This is the insulating body of a standard 4 mm solar plug, the half that holds the pin. Datum is its front face, which meets the mate's shoulder; sizes in mm.

- The mate has a barrel 8 x 22.5, which narrows to 7.9 toward its tip, and at its root a step 9.2 x 4.5 with an O-ring (7.5 bore, 1.3 cord).
- Its two latch arms are 6 wide, lie 6.8 to 7.8 off the axis and reach 12.3 deep. Their barbs stand 0.65 prouder from 6.2 deep. A tool presses them in for release.
- The pin is 4 across, with a shank 4.4 x 3.2. Its 8.4 flange seats 26 deep, and its tip lies 11 deep.
- Behind, a retaining collar 9.4 across backs the flange from 27.2 to 32.5 deep. Then come a 5.7 cable with seal, to 36.5 deep, and claw ring for a 9.6 bore, the ring with two keys 10.6 across and 1.5 wide. An M15 x 1.5 nut covers 36 to 42.5.
- 16 A, 65 V DC; flame-retardant; 100 N cable pull.
- Outdoors, -40 to 65 °C, IP67.
- 800,000 a year.

The front half follows the mate and the rear half the cable gland; one moulding in flame-retardant PC joins them. PC is tough in the cold and insulates the pin, whose tip stays 11 mm inside.

The bore is 23 mm deep, 0.5 mm more than the barrel. It widens from 8.0 mm so that its core can be drawn. The mouth, 9.66 mm at the O-ring, squeezes it by about 17%.

A guard 6 mm long has two ways for the latch arms. Each barb springs out behind it and catches by 8.45 - 7.9 = 0.55 mm. At 100 N that is 50 N on 0.55 x 6 = 3.3 mm², or 15 MPa. Windows open at the sides let a tool press the arms in, with 1.5 mm of room beneath them.

The pin's shank is pressed into a seat 0.035 mm tighter. The mould parts along the body, so its halves also form the outside thread.

The model, in build123d:

```python
"""Male body. Its z runs forward from the back of the gland nut; the front face, the brief's datum, lies at z = 42.5."""

from collections import namedtuple
from math import radians, tan
from build123d import *

SIDES = (-1, 1)
DRAFT = 1.5
BORE_DRAFT = 0.6
Contact = namedtuple("Contact", "d length shank flange crimp crimp_bore pin mouth relief depth", defaults=(0, 0, 0, 0))
PV_BODY = 18.8
SEAM = 0.4
NOOK = 0.4
SHORT_NUT = 6.5
MALE_LENGTH, SLEEVE, MOUTH_D, MOUTH_DEPTH, BORE_D, BORE_DEPTH, PIN_D = 42.5, 12, 9.7, 5, 8.1, 23, 4
MALE_WAIST, WAIST_HIGH, CHEEK_HIGH, CHEEK_THICK, MALE_CONE = 15, 7, 11.5, 1.4, 11
GUARD_D, GUARD_CORNER, GUARD_LENGTH, WINDOW_LENGTH = 18.2, 2.5, 6, 6.5  # wide enough for walls that fill
BARREL_TAPER, GAUGE_DRAFT = 0.1, 0.55  # barrel and bore narrow toward the tip, inside the standard's limits
ARM_IN = 6.8
ARM_THICK = 1
ARM_WIDTH = 6
ARM_PLAY = 0.1
ARM_OUT = ARM_IN + ARM_THICK
ARM_WAY, WINDOW_FLOOR = 2, 5.3  # a barb catches by 0.55, and passes the guard with 0.35 to spare
PV_THREAD = 15
PV_BORE = 9.6
NUT_BACK = 2
CLAW_END = 6
SEAL_END = 10
PV_SPIGOT = NUT_BACK + SEAM
KEY_SPAN = 10.6
KEY_WIDTH = 1.5
MALE_SEAT = 16.5
PIN = Contact(d=PIN_D, length=15, shank=4.4, flange=8.4, crimp=4.2, crimp_bore=2.8)
FIT = 0.2
PRESS = 0.035  # of the plain shank; its knurl stands 0.1 prouder and is not drawn
STANDING = (Align.CENTER, Align.CENTER, Align.MIN)


def lean(length, angle=DRAFT):
    return length * tan(radians(angle))


def taper(length, angle=BORE_DRAFT):
    """What a drafted diameter gains over that length."""
    return 2 * lean(length, angle)


def rounded(*corners):
    """A polygon; a corner's third number is its radius."""
    with BuildSketch() as outline:
        Polygon(*[corner[:2] for corner in corners], align=None)
        for u, v, *radius in corners:
            if any(radius):
                fillet(outline.vertices().sort_by_distance((u, v, 0))[0], *radius)
    return outline.sketch


def turned(*profile):
    """A body of revolution about z, from corners (diameter, z) or (diameter, z, radius)."""
    with BuildPart() as body:
        with BuildSketch(Plane.XZ):
            add(rounded(*[(d / 2, *rest) for d, *rest in profile]))
        revolve(axis=Axis.Z)
    return body.part


def tube(bore, outside, start, end):
    return turned((bore, start), (outside, start), (outside, end), (bore, end))


def gland_bore(seat):
    """The room for claw ring, seal and collar, up to the contact's seat, with keyways for the claw ring."""
    with BuildPart() as bore:
        add(turned((0, 0), (PV_BORE + taper(SEAL_END), 0), (PV_BORE - taper(seat - SEAL_END), seat), (0, seat)))
        fillet(bore.faces().sort_by(Axis.Z)[-1].edges(), 0.6)
        Box(KEY_WIDTH + FIT, KEY_SPAN + FIT, CLAW_END + FIT, align=STANDING)
    return bore.part


def flanks(width, start, end):
    """What a body lacks at its two sides; the flats lean in from the parting line."""
    with BuildPart() as sides:
        with BuildSketch(Plane.XY.offset(start)):
            edge = width / 2 - lean(PV_BODY / 2)
            Polygon((width / 2, 0), (edge, -PV_BODY / 2), (PV_BODY, -PV_BODY / 2), (PV_BODY, PV_BODY / 2), (edge, PV_BODY / 2), align=None)
            mirror(about=Plane.YZ)
        extrude(amount=end - start)
    return sides.part


def quartered(z, *quarter):
    """A section that is alike about both axes, from the corners of its first quarter; the first lies on the parting line."""
    half = [*quarter, *[(-u, *rest) for u, *rest in reversed(quarter[1:])]]
    return Plane.XY.offset(z) * rounded(*half, *[(-u, -v, *radius) for u, v, *radius in half])


def latch_ways():
    """Ways through the guard for the mate's latch arms."""
    with BuildPart() as ways:
        with BuildSketch(Plane.XY.offset(MALE_LENGTH - GUARD_LENGTH)):
            with GridLocations(2 * (ARM_OUT + ARM_PLAY) - ARM_WAY, 0, 2, 1):
                RectangleRounded(ARM_WAY, ARM_WIDTH + 2 * NOOK, NOOK)
        extrude(amount=GUARD_LENGTH, taper=-BORE_DRAFT)
    return ways.part


start, guard = SHORT_NUT + SEAM, MALE_LENGTH - GUARD_LENGTH
window, mouth, floor = guard - WINDOW_LENGTH, MALE_LENGTH - MOUTH_DEPTH, MALE_LENGTH - BORE_DEPTH
bore, flank, groove, top = BORE_D - BARREL_TAPER, MALE_WAIST / 2, WAIST_HIGH / 2, CHEEK_HIGH / 2
cheek, roof = flank - CHEEK_THICK, SLEEVE / 2 + FIT / 4
with BuildPart() as body:
    # Cone, sleeve and threaded spigot
    add(turned((0, start), (PV_BODY, start), (PV_BODY, start + 0.5), (SLEEVE, start + MALE_CONE), (SLEEVE, guard), (0, guard)))
    add(flanks(MALE_WAIST, start, window), mode=Mode.SUBTRACT)
    add(tube(0, PV_THREAD, PV_SPIGOT, start))
    # Waist with a cheek on each side, and latch guard
    waist = quartered(start, (flank, 0), (flank - lean(top), top, NOOK), (cheek + lean(top - groove), top, NOOK), (cheek, groove, NOOK))
    extrude(waist, window - start)
    extrude(quartered(guard, (GUARD_D / 2, 0), (GUARD_D / 2 - lean(roof), roof, GUARD_CORNER)), GUARD_LENGTH)
    chamfer(body.faces().sort_by(Axis.Z)[-1].edges(), 0.3)
    add(gland_bore(MALE_SEAT), mode=Mode.SUBTRACT)
    # Contact seat, bore, and the mouth with a lead-in for the mate's O-ring
    add(turned((0, 0), (PIN.shank - PRESS, 0), (PIN.shank - PRESS, floor), (bore, floor, NOOK), (bore + taper(mouth - floor, GAUGE_DRAFT), mouth),
               (MOUTH_D - taper(MOUTH_DEPTH), mouth, NOOK), (MOUTH_D, MALE_LENGTH - 0.6), (MOUTH_D + 0.5, MALE_LENGTH), (0, MALE_LENGTH)),
        mode=Mode.SUBTRACT)
    add(latch_ways(), mode=Mode.SUBTRACT)
    # Windows in which the barbs catch and the arms are pressed in
    with BuildSketch(Plane.XZ):
        with Locations(*[(side * (WINDOW_FLOOR + GUARD_D / 2), window + WINDOW_LENGTH / 2) for side in SIDES]):
            Rectangle(GUARD_D, WINDOW_LENGTH)
    extrude(amount=SLEEVE, both=True, taper=-BORE_DRAFT, mode=Mode.SUBTRACT)

result = body.part
```
